An operator frees the tilt lock of a small chuck head, swings the head with one hand on this part, then locks it again. Fingers may be dusty or oily.

- Shaft: a 19.95 mm stub, 14 mm long from the knob's inner face. It has a flat 9 mm from the axis and 8 wide, centred 8.5 from that face, for an M6 × 12 set screw.
- A fixed upright stands 0.3 mm behind the inner face.
- Table screws must stay reachable from above. Their heads begin 21.7 mm outward of the inner face, so the knob must end before that.
- The shaft's axis is 49 mm above the base plate.
- Torque: about 0.7 N m with an empty chuck, 2.3 N m with a 1 kg workpiece.
- The set screw must not catch the hand.
- 600 pieces a year.

Torque and grip set the diameter. At 54 mm the rim force is 0.7 / 0.027 = 26 N with an empty chuck. With a 1 kg piece it is 85 N, which is heavy for one hand, so the other should support the work. The length is 19 mm, which leaves 2.7 to the table screws.

It is turned from 6061-T6 bar. A straight knurl with 1 mm pitch, 0.3 deep, gives hold to oily fingers. A 2.5 mm band next to the upright stays plain.

The 20 mm bore is blind and 15 deep, so the outer face is closed. The M6 thread runs in from the rim, 8.5 from the inner face, and meets the stub's flat. Its outer 5 mm is opened to 7.5, and the screw ends 6 mm below the rim, out of the hand's way.

The model, in build123d:

```python
"""Knob. The inner face lies on z = 0; the screw hole looks along +x."""

from build123d import *

EDGE = 0.5  # chamfer of outside edges, and lead-in of bores and shaft ends
KNOB_D = 54
KNOB_L = 19
KNOB_BAND = 2.5  # left plain beside the knurl
KNURL_TEETH = 170
KNURL_DEPTH = 0.3
KNOB_SEAT_D = 20
KNOB_BORE_DEPTH = 15
KNOB_SCREW_AT = 8.5  # from the knob's inner face
KNOB_HOLE_D = 7.5
KNOB_HOLE_DEPTH = 5
DOWN = (Align.CENTER, Align.CENTER, Align.MAX)


def hole(d, depth):
    """A plain hole down from each current location."""
    Cylinder(d / 2, depth, align=DOWN, mode=Mode.SUBTRACT)


def mouth(d, size=EDGE):
    """A 45 degree lead-in on a hole at each current location."""
    Cone(d / 2, d / 2 + size, size, align=DOWN, mode=Mode.SUBTRACT)


def section(points, plane=Plane.XZ):
    """Half a turned section from (radius, height) corners."""
    with BuildSketch(plane) as sketch:
        Polygon(*points, align=None)
    return sketch.sketch


def step_up(radius, at, way):
    """The two corners of a chamfered shaft end or shoulder whose metal lies toward way."""
    return [(radius - EDGE, at), (radius, at + way * EDGE)][::way]


radius = KNOB_D / 2
with BuildPart() as knob:
    revolve(section([(0, 0), *step_up(radius, 0, 1), *step_up(radius, KNOB_L, -1), (0, KNOB_L)]), Axis.Z)
    with BuildSketch(Plane.XY.offset(KNOB_BAND)):  # straight knurl, 1 mm pitch
        with PolarLocations(radius, KNURL_TEETH):
            RegularPolygon(KNURL_DEPTH, 4)
    extrude(amount=KNOB_L, mode=Mode.SUBTRACT)
    with Locations(Rot(180, 0, 0)):
        hole(KNOB_SEAT_D, KNOB_BORE_DEPTH)
        mouth(KNOB_SEAT_D)
    with Locations(Location((radius, 0, KNOB_SCREW_AT), (0, 90, 0))):
        hole(6, radius)
        hole(KNOB_HOLE_D, KNOB_HOLE_DEPTH)

result = knob.part
```
